- Closes the driven end of a hollow brush core on a pool robot and brings the drive into it.
- Datum: the core's end face, outward positive.
- Core: bore 46.0 mm at the end, with two opposite notches 6.2 mm wide and 1.5 mm deep, reaching to a radius of 25 mm.
- Drive: a hexagonal stub, 11.0 mm across flats at +1.5 mm, tapering by 0.6° a side to its end at −12 mm. It is pushed in along the axis and must come out again.
- The chassis cheek stands at +1.3 mm where it is nearest, and at +1.6 mm at the brush's axis.
- Jam torque 1.8 N m, both ways; normal speed 85 rpm.
- The core must fill with water and drain through this end.
- Two per robot, 60,000 a year.

A separate cap lets the core be moulded as an open tube. ABS matches an ABS core, so the two can be welded.

The hexagonal socket is 11.3 mm across flats with the stub's own taper. That leaves about 0.3 mm of play along its length, so the stub slides in and out. The boss round it is 17.2 mm across, with 2 mm of wall left at the hexagon's corners.

Two lugs, 6 mm wide and 1.5 mm deep, drop into the core's notches. They locate the cap, and could carry the jam without the weld: 1,800 / (2 × 23.9) = 38 N each, on 1.5 × 1.7 mm, is 15 MPa.

A 6.5 mm skirt centres the cap in the bore. Three 6 mm holes let water in and out. The disc is 2.5 mm thick and lies flush with the core's end.

The model, in FreeCAD:

```python
"""Brush cap."""

import math
import FreeCAD as App
import Part
from FreeCAD import Vector

HEX_AF = 11
CORE_R1 = 25.4
CORE_WALL = 2.4
FLOOD_D, FLOOD_R = 6, 16.5

Z = Vector(0, 0, 1)


def tan(degrees):
    return math.tan(math.radians(degrees))


def turned(*corners):
    """A body of revolution about z from its (r, z) corners."""
    points = [Vector(r, 0, z) for r, z in corners]
    return Part.Face(Part.makePolygon(points + points[:1])).revolve(Vector(), Z, 360)


def bore(d, z0, z1, x):
    """A straight hole."""
    return Part.makeCylinder(d / 2, z1 - z0, Vector(x, 0, z0))


def pad(w, l, root, tip, x):
    """A block from z = root to z = tip, w by l."""
    return Part.makeBox(w, l, root - tip, Vector(x - w / 2, -l / 2, tip))


def hexagon(apothem, z):
    radius = apothem / math.cos(math.radians(30))
    points = [
        Vector(radius * math.cos(math.radians(a)), radius * math.sin(math.radians(a)), z)
        for a in range(0, 360, 60)
    ]
    return Part.makePolygon(points + points[:1])


r = CORE_R1 - CORE_WALL - 0.08
cap = turned((0, 0), (r, 0), (r - 0.07, -6), (r - 0.5, -6.5), (r - 2, -6.5), (r - 2.2, -2.5), (8.6, -2.5), (8.4, -13), (0, -13))

pads = [pad(3.6, 6, 0, -1.5, r).rotated(Vector(), Z, a) for a in (45, 225)]
cap = cap.multiFuse(pads).removeSplitter()

apothem = HEX_AF / 2 + 0.15
socket = Part.makeLoft([hexagon(apothem, 0), hexagon(apothem - 13 * tan(0.6), -13)], True, True)
cap = cap.cut(socket)

for a in (60, 180, 300):
    cap = cap.cut(bore(FLOOD_D, -2.5, 0, FLOOD_R).rotated(Vector(), Z, a))

result = cap
Part.show(result)
```
